Four of these stand in the legs of a robot's tray arch, two in front and two behind; one piece should fit all four places.

Heights run up the leg, which leans 3 degrees inward; sideways positions are from the part's centre line. Height 0 is where a line 11.5 mm outside the part's outer face meets the level of the deck plate's underside, so the plate's top meets the part's inner face at 5.7.

- Room: 20 mm between the shell's bosses outside and the tray fittings inside.
- Foot: stands on a 4 mm deck plate whose upturned tab, inner bend radius 8 mm, lies against the outer face. M6 screws come through the tab at 35, 65 and 95.
- Tray carriers: M6 from inside at 317 and 561, and M5 for their spacer plates at ±12, same heights.
- Roof frame: M6 from outside at 608 and 632.
- Shells: 3.5 mm tapping screws, driven outward from inside at ±11, heights 135, 350, 510, 582 and 648.
- Load: 31 N m at the foot, fore and aft.
- Top: no higher than 710.
- 4,000 a year.

The M6 screws, which carry the load, lie on the centre line, so I choose a 20 x 40 mm extrusion with a solid web 10 mm wide. Every M6 thread runs through its full 20 mm depth. The flanges are 4.5 mm thick and take the M5 threads at ±12.

The shell screws sit inside the profile: a 7.5 mm hole in the inner flange lets the head through, and it bears on the outer flange round a 4 mm hole. All holes are symmetrical about the centre line, so left and right are the same piece.

The foot is sawn at 22 degrees. Its inner edge stands on the deck plate, and the outer edge ends 8 mm higher, clear of the tab's bend. The top ends at 692.

With a threaded hole through the web, about 1,990 mm³ is left, and 31 N m gives 16 MPa. Sawing and a drill jig do the rest.

The model, in build123d:

```python
"""Upright."""

import math
from build123d import *

DECK_Z = 251
LEAN = 3
SHELL_BOSS_X = 63
SHELL_BOSS_RUNS = {"front": (135, 350, 510), "head": (582, 648), "rear": (135, 350, 582)}
TRAYS = {"top": (203, 178, 791, 3), "middle": (203, 190, 548, 3), "bottom": (198, 202, 303, 0)}
PLATE_T = 4
UPRIGHT_X, UPRIGHT_W, UPRIGHT_T, UPRIGHT_DEPTH, UPRIGHT_TOP, UPRIGHT_BEVEL = 52, 40, 20, 11.5, 692, 22
UPRIGHT_FLANGE, UPRIGHT_WEB, UPRIGHT_SLOT = 4.5, 10, 6
UPRIGHT_IN = UPRIGHT_DEPTH + UPRIGHT_T
FOOT_RUNS = (35, 65, 95)
BOW_RUNS = (608, 632)
TAB_SCREW_H = 18
TIE_SCREW_X = 40
SIDES = (-1, 1)


def sin(degrees):
    return math.sin(math.radians(degrees))


def cos(degrees):
    return math.cos(math.radians(degrees))


def tan(degrees):
    return math.tan(math.radians(degrees))


def outline(points, radii=0):
    """A closed wire through the points, its corners rounded."""
    corners = [Vector(*p) for p in points]
    radii = radii if isinstance(radii, list) else [radii] * len(corners)
    turns = []
    for k, (corner, radius) in enumerate(zip(corners, radii)):
        back, on = (corners[k - 1] - corner).normalized(), (corners[(k + 1) % len(corners)] - corner).normalized()
        half = back.get_angle(on) / 2
        reach = radius / tan(half)
        turns.append((corner + back * reach, corner + (back + on).normalized() * (radius / sin(half) - radius), corner + on * reach))
    edges = []
    for k, turn in enumerate(turns):
        edges += [Edge.make_three_point_arc(*turn)] if radii[k] else []
        following = turns[(k + 1) % len(turns)][0]
        edges += [Edge.make_line(turn[2], following)] if (following - turn[2]).length > 1e-6 else []
    return Wire(edges)


def prism(plane, points, start, end, radii=0):
    """A rounded outline on a plane, extruded along that plane's normal."""
    return Solid.extrude(plane.offset(start) * Face(outline(points, radii)), plane.z_dir * (end - start))


def both_sides(points):
    """Half an outline, completed by its mirror image in x."""
    return list(points) + [(-x, y) for x, y in reversed(points)]


def holes(plane, points, d, depth):
    """Plain holes into the piece being built; tapped ones have their thread's major diameter."""
    with Locations(plane), Locations(*points):
        Hole(d / 2, depth)


def about(centre, points):
    return [(centre[0] + x, centre[1] + y) for x, y in points]


def paired(x, y, points=((0, 0),)):
    """A pattern about (x, y), on the left and on the right."""
    return [point for side in SIDES for point in about((side * x, y), points)]


def facing_front(y):
    """A plane with x and z as its axes, looking toward -y."""
    return Plane.XZ.offset(-y)


def tab_run(tray):
    """The run of the screws that hold a tray's carrier."""
    return round((TRAYS[tray][2] + TAB_SCREW_H - DECK_Z + (UPRIGHT_IN + PLATE_T) * sin(LEAN)) / cos(LEAN))


def upright_profile():
    """20 x 40 with a 6 mm slot in each narrow side."""
    w, t, cell, lip = UPRIGHT_W / 2, UPRIGHT_T / 2, UPRIGHT_T / 2 - UPRIGHT_FLANGE, UPRIGHT_SLOT / 2
    quarter = [(UPRIGHT_WEB / 2, cell), (w - 3, cell), (w - 3, lip), (w, lip), (w, t - 1), (w - 1, t)]
    return both_sides([(x, -y) for x, y in quarter[::-1]] + quarter)


UPRIGHT_TAPS = (*FOOT_RUNS, tab_run("middle"), tab_run("top"), *BOW_RUNS)
UPRIGHT_SHELL_HOLES = [point for run in sorted({run for runs in SHELL_BOSS_RUNS.values() for run in runs}) for point in paired(SHELL_BOSS_X - UPRIGHT_X, run)]
UPRIGHT_TIE_HOLES = [point for tray in ("middle", "top") for point in paired(UPRIGHT_X - TIE_SCREW_X, tab_run(tray))]
ACCESS_D = 7.5
UPRIGHT_FOOT = (PLATE_T + UPRIGHT_IN * sin(LEAN)) / cos(LEAN) + UPRIGHT_T / 2 * tan(UPRIGHT_BEVEL)  # its inner edge stands on the deck plate; the bevel clears the tab's bend

with BuildPart() as upright:
    add(prism(Plane.XY, upright_profile(), 0, UPRIGHT_TOP))
    split(bisect_by=Plane(origin=(0, 0, UPRIGHT_FOOT), z_dir=(0, sin(UPRIGHT_BEVEL), cos(UPRIGHT_BEVEL))))
    holes(facing_front(0), [(0, run) for run in UPRIGHT_TAPS], 6, UPRIGHT_T)
    holes(facing_front(-UPRIGHT_T / 2), UPRIGHT_SHELL_HOLES, 4, UPRIGHT_T / 2)
    holes(facing_front(UPRIGHT_T / 2), UPRIGHT_SHELL_HOLES, ACCESS_D, UPRIGHT_T / 2)
    holes(facing_front(UPRIGHT_T / 2), UPRIGHT_TIE_HOLES, 5, UPRIGHT_T / 2)

result = upright.part
```
